The cover closes the top of a CubeSat over four coiled tape antennas, one at each side, which fling out sideways through small doors. Twelve are needed a year, and every gram counts.

Datum: the satellite's axis, and the top of the 1 mm circuit board on which the cover sits. Four feet stand at the corners, their upright edges rounded to 1 mm; their inner faces are 41.5 mm from the axis both ways, and their tips 6 mm above the board. Nothing may pass the tips or the sides, 50 mm out.

Each antenna sits in a plastic cup 42.4 mm wide and 4.2 mm high, which reaches from the side to 29.2 mm from the axis. Each door turns on a 1.5 mm pin, bonded into the cover at -19.6, -47.4 mm for the front one and a quarter turn on for each of the others. Countersunk M2 screws at ±25, ±46.5 mm hold cover and board to the frame.

At twelve a year this is a milling job in 6061, worked mostly from below. The cover is 5.2 mm thick, which leaves 0.8 mm under the foot tips. It is 98 mm across, with the corners cut back to 41 mm for 0.5 mm to the feet's faces. The 1.7 mm radius in each inside corner leaves 0.4 mm to their rounded edges.

Four pockets, 42.8 mm wide and open to the sides, take the cups with 0.2 mm of play at each flank and at the back. They are 4.2 mm deep, so a 1 mm roof remains and the cups are held down against the board. The pin holes are 1.55 mm, which leaves a film for the bond.

A hollow 52 mm square in the middle, equally deep, saves about 30 g. It leaves a 3 mm rib to each pocket. The M2 screws stand in solid metal beside the pockets, so they clamp the board through the full thickness, and their countersunk heads lie flush.

The part in CadQuery (millimetres):

```python
"""Top cover."""

import cadquery as cq

BODY = 100
RAIL = 8.5
HALF = BODY / 2
RAIL_IN = HALF - RAIL
CORNER_R = 3.3
LID, LID_NOTCH, LID_NOTCH_R, LID_SCREW = 98, 41, 1.7, (25, 46.5)
COVER_T = 5.2
COVER_ROOF = 1
HOLLOW, POCKET_W, POCKET_BACK, POCKET_R = 52, 42.8, -29, 2  # lightening pocket, and one for each antenna
SEAM_X, SEAM_DEEP = 31, 0.4  # recesses at both ends of the cover's sides
DOOR_R = 1.6
DOOR_SIDE = 0.2
DOOR_PIN = 1.5
DOOR_AT = (DOOR_R + DOOR_SIDE - POCKET_W / 2, DOOR_R - LID / 2)
WINDOW_R = 1.2
CLEAR = {1.6: 1.8, 2: 2.2, 2.5: 2.7, 3: 3.2, 4: 4.5}
SUNK = {2: 4.5, 2.5: 5.6}
SIGNS = (1, -1)

QUARTERS = (0, 90, 180, 270)


def lid_outline():
    """The square that fits between the four feet."""
    inner = LID_NOTCH + 1
    return (
        cq.Workplane("XY")
        .rect(LID, 2 * LID_NOTCH)
        .extrude(COVER_T)
        .union(cq.Workplane("XY").rect(2 * LID_NOTCH, LID).extrude(COVER_T))
        .edges("|Z")
        .edges(cq.selectors.BoxSelector((-inner, -inner, -1), (inner, inner, COVER_T + 1)))
        .fillet(LID_NOTCH_R)
    )


POCKET_DEEP = COVER_T - COVER_ROOF

pocket = (
    cq.Workplane("XY")
    .center(0, (POCKET_BACK - HALF) / 2)
    .rect(POCKET_W, HALF + POCKET_BACK)
    .extrude(POCKET_DEEP)
    .edges("|Z and >Y")
    .fillet(POCKET_R)
)
recesses = (
    cq.Workplane("XY")
    .pushPoints([(s * (SEAM_X + RAIL_IN + WINDOW_R) / 2, SEAM_DEEP - LID / 2 - POCKET_R) for s in SIGNS])
    .rect(RAIL_IN + WINDOW_R - SEAM_X, 2 * POCKET_R)
    .extrude(POCKET_DEEP)
    .edges("|Z")
    .fillet(WINDOW_R)
)
door_pin = cq.Workplane("XY").moveTo(*DOOR_AT).circle(DOOR_PIN / 2 + 0.025).extrude(COVER_T + 1)

hollow = cq.Workplane("XY").rect(HOLLOW, HOLLOW).extrude(POCKET_DEEP).edges("|Z").fillet(2 * CORNER_R)

cover = lid_outline().cut(hollow)
for angle in QUARTERS:
    for tool in (pocket, recesses, door_pin):
        cover = cover.cut(tool.rotate((0, 0, 0), (0, 0, 1), angle))

cover = (
    cover.faces(">Z")
    .workplane(origin=(0, 0, COVER_T))
    .rarray(2 * LID_SCREW[0], 2 * LID_SCREW[1], 2, 2)
    .cskHole(CLEAR[2], SUNK[2], 90)
)

result = cover
```
